Two of these run along the bed of a robot track and carry its guide rails; 200 are needed a year. The bed is 1,800 mm long, with a 20 mm plate welded over each end of the beam. Feet support it at the middle and 690 mm to each side. A rail seat 70 mm wide is welded on top, from 32 mm inboard to 38 mm outboard of the beam's middle. The rail's line lies 10 mm outboard, with 17 M12 screws at 105 mm pitch, centred on the length; their threads are cut right through the seat after welding, so the tap needs room below. A travelling load of up to 14.7 kN may sink the rail between two feet by 0.1 mm at most. Brackets for a later cover need M6 threads in the inner face, 106 and 128 mm above the underside, at 760 mm one way from the middle and 850 mm the other.

The load is modest and the sag is what counts, so I want height rather than thickness. A hollow section of 100 x 150 x 8 in S235 has a second moment of area of 10.8 million mm⁴. With all 14.7 kN at the middle of a 690 mm span it sinks 0.04 mm and sees about 18 MPa. An open I-section would be as stiff in bending, but it would twist under a rail that stands off its middle.

The width follows from the seat. With 10 mm corners, the flat top reaches 40 mm to each side and carries the whole seat, from -32 to +38 mm.

The tube is sawn to 1,760 mm, which leaves 20 mm for each end plate. Seventeen 14 mm holes in the top wall lie under the rail screws, 10 mm off the middle. They let the tap run through. The 8 mm wall is thick enough to hold the M6 threads directly.

The part in CadQuery (millimetres):

```python
"""Beam."""

import cadquery as cq

BED_L, END_T = 1800, 20
TUBE_L = BED_L - 2 * END_T
BEAM_X, BEAM_W, BEAM_H, BEAM_R = 275, 100, 150, 10
BEAM_WALL = 8
BEAM_TAPS = [(y, z) for y in (-760, 850) for z in (106, 128)]  # M6 in its inner face, for a cover's brackets
RAIL_X = 285
RAIL_PITCH = 105
RAIL_HOLES = 17
RAIL_HOLE = 14
RAIL_Y = [RAIL_PITCH * (i - RAIL_HOLES // 2) for i in range(RAIL_HOLES)]


def tube(w, h, wall, r, length):
    """Rectangular hollow section along y, standing on z = 0."""
    outer = cq.Workplane("XY").box(w, length, h).edges("|Y").fillet(r)
    inner = cq.Workplane("XY").box(w - 2 * wall, length, h - 2 * wall).edges("|Y").fillet(r - wall)
    return outer.cut(inner).translate((0, 0, h / 2))


# room for the rail screws' tap; they vent the tube
rail_holes = (
    cq.Workplane("XY", origin=(0, 0, BEAM_H))
    .pushPoints([(RAIL_X - BEAM_X, y) for y in RAIL_Y])
    .circle(RAIL_HOLE / 2)
    .extrude(-2 * BEAM_WALL)
)
taps = (
    cq.Workplane("YZ", origin=(-BEAM_W / 2, 0, 0))
    .pushPoints(BEAM_TAPS)
    .circle(6 / 2)
    .extrude(2 * BEAM_WALL)
)

beam = tube(BEAM_W, BEAM_H, BEAM_WALL, BEAM_R, TUBE_L).cut(rail_holes).cut(taps)

result = beam
```
